- Job: close the rear end of a warehouse robot, and carry its lights, buttons and charging mouth.
- Datum: centre of the end's arc, on the floor. At level 50 the outer face is R498.5, with flat sides 820 mm apart; it leans in by 2.5°.
- Below: chassis ledge at level 50. Above: cover edge at level 160, which grips a lip. Its side edges slant from 218 mm behind the datum up to 266 mm.
- M5 threads: two in the face, 22.5° each side of the middle, level 58; two upright ones at x ±344, 314 mm behind, level 110.
- Charging connector, 58 × 50 mm, in the middle at level 114, 22 mm inside the face; the dock's plug needs guiding in.
- C-shaped lights at both corners, x 252 to 403, levels 55 to 156.
- To the right of the middle: stop button, 22 mm, at 40° and level 110; 12 mm buttons at 37.5°, level 86, and 35°, level 100.
- Palm blows on the stop button. Dry indoor use.
- 2,000 a year.

So many openings in one curved skin call for a moulding, and 2,000 a year pays for the mould. Only the three button holes are drilled afterwards: they stand square to the face, 35 to 40° off the draw. ABS takes blows, and the V0 grade suits a cover round a charging connector. The wall is 3.5 mm; along the flat sides it thins to 1.1 mm at the lower tips, so that the mould's halves shut at a slant. Behind the wall stands a grid of ribs 2 mm thick at the root, little more than half the wall, to limit sink marks. They run along the draw.

The charging mouth narrows from 84 × 66 to 60 × 52 mm over 22 mm, so it leads the plug to the connector. A 1.5 mm lip, 480 mm wide, stands 5 mm above the top edge for the cover to grip.

A blow on the stop button lands at a corner, far from the face screws. So an ear reaches in behind each corner to the upright thread. Its slot is open toward the robot's middle: the band slides on from outside, and a push on it bears on the screw.

CAD program (CadQuery, mm):

```python
"""Rear band.

x to the right, y forward, z up; the origin is on the floor, 37 mm ahead of the centre of the end's arc.
A similar front band closes the robot's other end. Where a table lists both bands, this part takes the first entry.
"""

import cadquery as cq
from math import cos, hypot, radians, sin, sqrt, tan

SIDES = (-1, 1)

HALF_W, END_R, END_Y, CORNER_R, CORNER_Y = 415, 500, 37, 30, 314  # each end is an arc about a point END_Y off the middle
SIDE_TOE = 0.7  # the sides close in toward the ends, so that the bands leave their mould
RIM_Z = 50
SHUT_OFF = 3
SKIN_INSET, SKIN_LEAN, SKIN_TOP, WALL, SEAM = 1.5, 2.5, 180, 3.5, 0.4
BAND_TOP, BAND_FOOT_Y, BAND_HEAD_Y = 160, 255, 303
LIP_W = 480
LIP_T = 1.5
LIP_H = 5
BAND_RIB_W, BAND_RIB_H, BAND_RIB_X, CHEEK_FILLET = (1.4, 2), 7, (70, 120, 170), 2
BAND_GRIDS = (((70, 99, 128), 0, 28), ((70, 92), 5.5, 21))  # level ribs of the rear and of the front band: heights, first and last angle
EAR_REACH, EAR_W, EAR_T, EAR_L, EAR_H = 75, 16, 2.2, 55, 18  # an ear behind each corner of a band takes the blow on the stop button
SCREW_Z, BAND_SCREW_ANGLES = 58, (22.5, 18)  # the front band's screws stand between the casters
PORT_MOUTH, PORT_THROAT, PORT_DEPTH, PORT_Z = (84, 66), (60, 52), 22, 114
LIGHT_X, LIGHT_Z = (252, 382, 403), (55, 70, 136, 156)  # arm tips and both edges of the bar; edges of the two arms
LENS_ANGLE = 42
STOP_AT, BUTTONS_AT = (40, 110), [(37.5, 86), (35, 100)]  # degrees off the middle of the end, height
STOP_D = 22
BUTTON_D = 12
TOP_Z = 195
CASTER_X, CASTER_Y, CASTER_HEIGHT = 294, -295, 100
BRIDGE_T = 10
REAR_EARS = [  # they lie on the caster bridges
    (
        s * (CASTER_X + EAR_REACH * sin(radians(LENS_ANGLE))),
        CASTER_Y - EAR_REACH * cos(radians(LENS_ANGLE)),
        CASTER_HEIGHT + BRIDGE_T,
    )
    for s in SIDES
]


def skin_inset(z):
    return SKIN_INSET + (z - RIM_Z) * tan(radians(SKIN_LEAN))


PORT_FACE_Y = skin_inset(PORT_Z) - END_R - END_Y


def on_end(angle, z):
    """A place on the rear band's outside, its z axis pointing out."""
    return (
        cq.Location((0, -END_Y, 0))
        * cq.Location((0, 0, 0), (0, 0, 1), angle)
        * cq.Location((0, skin_inset(z) - END_R, z), (1, 0, 0), 90 - SKIN_LEAN)
    )


def rounded(w, l, radius):
    return cq.Sketch().rect(w, l).vertices().fillet(radius)


def plan(inset, angle=SIDE_TOE):
    """The body's rear half from above: a round end and two flat sides, which leave the corners at that angle."""
    half = HALF_W - inset + CORNER_Y * (tan(radians(angle)) - tan(radians(SIDE_TOE)))
    toe = 600 * tan(radians(angle))
    return (
        cq.Sketch()
        .polygon([(half, 0), (-half, 0), (toe - half, -600), (half - toe, -600), (half, 0)])
        .push([(0, -END_Y)])
        .circle(END_R - inset, mode="i")
        .reset()
        .vertices("<Y")
        .fillet(CORNER_R - inset)
    )


def skin(depth):
    """All that lies more than depth inside the covers' outer face."""
    start = RIM_Z - 30
    return (
        cq.Workplane("XY", origin=(0, 0, start))
        .placeSketch(plan(skin_inset(start) + depth))
        .extrude(SKIN_TOP - depth - start, taper=SKIN_LEAN)
    )


def end_radius(depth, z):
    """A point that far under the outer face of a round end: its radius, and its height."""
    return END_R - skin_inset(z) - depth, z


def round_the_end(corners, first, last):
    """A section of radii and heights, swept between these angles off the middle of the rear end."""
    return (
        cq.Workplane("XZ")
        .polyline(corners)
        .close()
        .revolve(last - first, (0, 0, 0), (0, 1, 0))
        .rotate((0, 0, 0), (0, 0, 1), first - 90)
        .translate((0, -END_Y, 0))
    )


def band_zone():
    """The part of the rear end that the band takes."""
    slope = (BAND_HEAD_Y - BAND_FOOT_Y) / (BAND_TOP - RIM_Z)
    return (
        cq.Workplane("YZ", origin=(-500, 0, 0))
        .polyline([(-600, 0), (slope * RIM_Z - BAND_FOOT_Y, 0), (-BAND_HEAD_Y, BAND_TOP), (-600, BAND_TOP)])
        .close()
        .extrude(1000)
        .edges(cq.selectors.NearestToPointSelector((0, -BAND_HEAD_Y, BAND_TOP)))
        .fillet(12)
    )


def light_corners():
    """The C of the right rear light as seen from behind: x, z, and which way the C lies from that corner."""
    (tip, inner, outer), (z0, z1, z2, z3) = LIGHT_X, LIGHT_Z
    upright = [(tip, z0, 1, 1), (outer, z0, -1, 1), (outer, z3, -1, -1), (tip, z3, 1, -1), (tip, z2, 1, 1), (inner, z2, 1, 1), (inner, z1, 1, -1), (tip, z1, 1, -1)]
    return [(x + skin_inset(z0) - skin_inset(z), z, sx, sz) for x, z, sx, sz in upright]


def light_windows():
    """Both windows, drafted along the band's draw."""
    c, s = cos(radians(LENS_ANGLE)), sin(radians(LENS_ANGLE))
    stretch, sections = 1 / c, []
    for reach, grow in ((END_R - 45, -0.55), (END_R + 25, 0.55)):
        corners = [
            ((x - sx * grow) * stretch, z - sz * grow, abs(r + grow))
            for (x, z, sx, sz), r in zip(light_corners(), (2, 9, 9, 10, 2, -5, -5, 4))
        ]
        face = cq.Face.makeFromWires(cq.Wire.makePolygon([(x, y, 0) for x, y, _ in corners], close=True))
        for x, y, radius in corners:
            corner = min(face.Vertices(), key=lambda v: hypot(v.X - x, v.Y - y))
            face = face.fillet2D(radius, [corner])
        plane = cq.Plane(origin=(0, -END_Y - reach * stretch, 0), xDir=(c, s, 0), normal=(s, -c, 0))
        sections.append(face.outerWire().moved(plane.location))
    return cq.Workplane(obj=cq.Solid.makeLoft(sections, True)).mirror("YZ", union=True)


def port_recess(wall=0):
    """The funnel in the middle of the rear band, run on past the outer face."""
    outer = [2 * m - t + 2 * wall for m, t in zip(PORT_MOUTH, PORT_THROAT)]
    inner = [t + 2 * wall for t in PORT_THROAT]
    return (
        cq.Workplane("XZ", origin=(0, PORT_FACE_Y + PORT_DEPTH, PORT_Z))
        .placeSketch(
            rounded(*inner, 5 + wall),
            rounded(*outer, 5 + wall).moved(cq.Location((0, 0, 2 * PORT_DEPTH))),
        )
        .loft(ruled=True)
    )


def band_ribs(heights, first, last):
    """A grid behind each half of a band, between these angles; it stands along the draw."""
    (tip, root), low, high = [w / 2 for w in BAND_RIB_W], heights[0], heights[-1]
    ribs = cq.Workplane("XY", origin=(0, 0, low))
    for x in BAND_RIB_X:
        wall_y = -END_Y - sqrt(end_radius(WALL, low)[0] ** 2 - x**2)
        ribs = ribs.polyline([
            (x - root, wall_y - 2),
            (x + root, wall_y - 2),
            (x + tip, wall_y + 2 * BAND_RIB_H),
            (x - tip, wall_y + 2 * BAND_RIB_H),
        ]).close()
    section = ((WALL - 1, low), (WALL - 1, high), (WALL + BAND_RIB_H - 1, high), (WALL + BAND_RIB_H - 1, low))
    ribs = ribs.extrude(high - low).intersect(round_the_end([end_radius(*c) for c in section], first, last))
    for z in heights:
        section = ((WALL - 1, z - root), (WALL - 1, z + root), (WALL + BAND_RIB_H, z + tip), (WALL + BAND_RIB_H, z - tip))
        ribs = ribs.union(round_the_end([end_radius(*c) for c in section], 0, last))
    return ribs.mirror("YZ", union=True)


def band_ear():
    """A channel along the draw. Its slot is open toward the robot's middle, so that a push on the band bears on the screw."""
    half = EAR_W / 2
    across = cq.Workplane("YZ", origin=(-EAR_W, 0, 0))
    trough = (
        cq.Workplane("XY")
        .polyline([(1.4 - half, half), (half - 1.4, half), (half - 2, -EAR_L), (2 - half, -EAR_L)])
        .close()
        .extrude(EAR_H)
        .intersect(
            cq.Workplane(across.plane)
            .polyline([(half, EAR_T), (-half, EAR_T), (-EAR_L, EAR_T + 0.5), (-EAR_L, EAR_H), (half, EAR_H)])
            .close()
            .extrude(2 * EAR_W)
        )
    )
    side = [(half, 0.8), (half - 3, 0), (-5, 0), (-EAR_L, -0.5), (-EAR_L, EAR_H), (half, EAR_T + 1)]

    # the slot is drawn tight round two circles
    r0, r1 = 2.8, 3.6
    s = (r1 - r0) / EAR_W
    c = sqrt(1 - s**2)
    slot = (
        cq.Workplane("XY", origin=(0, 0, -EAR_H))
        .moveTo(-r0 * c, -r0 * s)
        .threePointArc((0, -r0), (r0 * c, -r0 * s))
        .lineTo(r1 * c, EAR_W - r1 * s)
        .threePointArc((0, EAR_W + r1), (-r1 * c, EAR_W - r1 * s))
        .close()
        .extrude(2 * EAR_H)
    )
    return (
        cq.Workplane("XY", origin=(0, 0, -EAR_H))
        .polyline([(-half, half), (half, half), (half + 0.6, -EAR_L), (-half - 0.6, -EAR_L)])
        .close()
        .extrude(2 * EAR_H)
        .intersect(cq.Workplane(across.plane).polyline(side).close().extrude(2 * EAR_W))
        .cut(trough)
        .cut(slot)
    )


def band_outside():
    """A band before it is hollowed, with its windows; its screw holes stand along the draw."""
    drafted_edges = (
        cq.Workplane("XZ", origin=(0, -END_Y, 0))
        .polyline([(400, RIM_Z - 1), (520, RIM_Z + 1.8), (520, BAND_TOP - 1.1), (400, BAND_TOP + 1.7)])
        .close()
        .revolve(360, (0, 0, 0), (0, 1, 0))
    )
    gate = cq.Workplane("XY", origin=(0, SKIN_INSET + 0.4 + WALL / 2 - END_R - END_Y, RIM_Z + SEAM)).box(
        14, WALL, 2.5 - SEAM, centered=(True, True, False)
    )  # takes the gate
    band = skin(0).intersect(band_zone()).intersect(drafted_edges).union(gate).cut(light_windows())
    for s in SIDES:
        place = on_end(s * BAND_SCREW_ANGLES[0], SCREW_Z) * cq.Location((0, 0, -WALL / 2))
        x, y, z = place.toTuple()[0]
        band = band.cut(
            cq.Workplane("XZ", origin=(x, y + 4, z)).placeSketch(rounded(6.6, 5.6, 2.7)).extrude(8, taper=-1)
        )
    return band


def band_inside():
    """Its sides open toward a band's tips, so that the mould's halves shut on each other at a slant."""
    start = RIM_Z - 30
    return (
        cq.Workplane("XY", origin=(0, 0, start))
        .placeSketch(plan(skin_inset(start) + WALL, SHUT_OFF))
        .extrude(TOP_Z, taper=SKIN_LEAN)
    )


def band_hollow():
    """The room behind the wall, rounded where the port's funnel meets that wall."""
    return (
        band_inside()
        .cut(port_recess(WALL))
        .edges(cq.selectors.BoxSelector((-60, PORT_FACE_Y, PORT_Z - 45), (60, PORT_FACE_Y + 9, PORT_Z + 45)))
        .fillet(CHEEK_FILLET)
    )


def band_lip():
    return (
        cq.Workplane("XY", origin=(0, -END_R, BAND_TOP - 3))
        .box(LIP_W, 200, LIP_H + 3, centered=(True, True, False))
        .intersect(band_inside())
        .cut(skin(WALL + LIP_T))
    )


band = band_outside().cut(band_hollow()).union(band_lip()).union(band_ribs(*BAND_GRIDS[0]))
for place in REAR_EARS:
    band = band.union(band_ear().translate(place).intersect(skin(WALL / 2)))
band = band.cut(port_recess())

# IEC 60947-5-1 hole for the stop button, and the holes of the other buttons
for d, at in [(STOP_D + 0.5, STOP_AT), *[(BUTTON_D + 0.5, at) for at in BUTTONS_AT]]:
    band = band.cut(
        cq.Workplane(cq.Plane(on_end(*at))).workplane(offset=0.3).circle(d / 2).extrude(-(WALL + 0.6))
    )

result = band
```
